- Closes the bearing stack on a robot's hollow forearm shaft, from outside the finished gearbox.
- Datum: the rear face of the last bearing's inner ring (70 mm bore, 76.4 mm shoulder). Distances run outward.
- Shaft thread: M68 × 1, ending at 14 mm.
- A lip seal for a 75 mm shaft sits in the gearbox cover from 0 to 8 mm and needs something to run on. It is in place before the nut.
- The cover's outer face is at 9 mm; a spanner can reach only what lies beyond it.
- Clamp force: take 10 kN. Up to 67 rpm, oil inside, welding dust outside.
- Build rate: 1,500 a year.

The seal has to run somewhere, and the nut already fills the place. Its outside is therefore the seal's land: 75 mm, ground. It also bears on the inner ring's face without passing its shoulder.

The nut is 14 mm long, as far as the shaft goes. The seal takes the first 8 mm. Four spanner slots, 6 mm wide and 3 mm deep, are cut in the outer end from 11 to 14 mm, clear of the lip and outside the cover. So the stack can be tightened with the box closed.

Between thread and land only 3.5 mm of wall is left. The ring's 786 mm² sees 10,000 / 786 = 13 MPa from clamping, and 42CrMo4 gives the fine thread and slots a tough metal. It is turned and threaded from tube. Thread locker keeps it from turning and seals the thread against oil.

Tempered 42CrMo4 has only about 30 HRC, and with dust outside the lip needs about 55 HRC, or it wears a groove and leaks. So after grinding, the land is nitrided 0.3 mm deep to about 600 HV, with the thread masked, and polished. Nitriding stays below the tempering heat, so the core keeps its toughness and the thin ring hardly warps.

The corner that enters the seal has a polished radius of 1 mm. With a 0.4 mm chamfer its edge would be 74.2 mm across, the free lip is about 73.5 mm, and so it could cut the lip. The radius starts at 73 mm, and the nut bears on the ring up to there. Even if the ring's own bore corner takes 1 mm, 114 mm² are left, and 10,000 / 114 = 88 MPa is light for both steels.

The model, in FreeCAD:

```python
"""J4 nut. The bearing ring's face is at z = -28, and outward is toward -z."""

import math
import FreeCAD as App
import Part
from FreeCAD import Vector

LEAD_IN = 0.4

START, END = -42, -28
OUTSIDE, INSIDE = 75, 68  # its outside is a seal's land: ground, nitrided 0.3 deep to 600 HV and polished
NUT_SLOT = (6, 3)
LIP_RADIUS = 1  # on the corner that enters the seal, polished

outer, inner = OUTSIDE / 2, INSIDE / 2

profile = Part.makePolygon([
    Vector(outer - LIP_RADIUS, 0, END),
    Vector(inner + LEAD_IN, 0, END),
    Vector(inner, 0, END - LEAD_IN),
    Vector(inner, 0, START + LEAD_IN),
    Vector(inner + LEAD_IN, 0, START),
    Vector(outer - LEAD_IN, 0, START),
    Vector(outer, 0, START + LEAD_IN),
    Vector(outer, 0, END - LIP_RADIUS),
])
bend = LIP_RADIUS * (1 - math.sqrt(0.5))
lip = Part.Arc(
    Vector(outer, 0, END - LIP_RADIUS),
    Vector(outer - bend, 0, END - bend),
    Vector(outer - LIP_RADIUS, 0, END),
).toShape()
ring = Part.Face(Part.Wire(profile.Edges + [lip])).revolve(Vector(0, 0, 0), Vector(0, 0, 1), 360)

width, depth = NUT_SLOT
slot = Part.makeBox(41 - 30, width, depth, Vector(30, -width / 2, START))
slots = [slot.rotated(Vector(0, 0, 0), Vector(0, 0, 1), angle) for angle in range(0, 360, 90)]

result = ring.cut(slots)
Part.show(result)
```
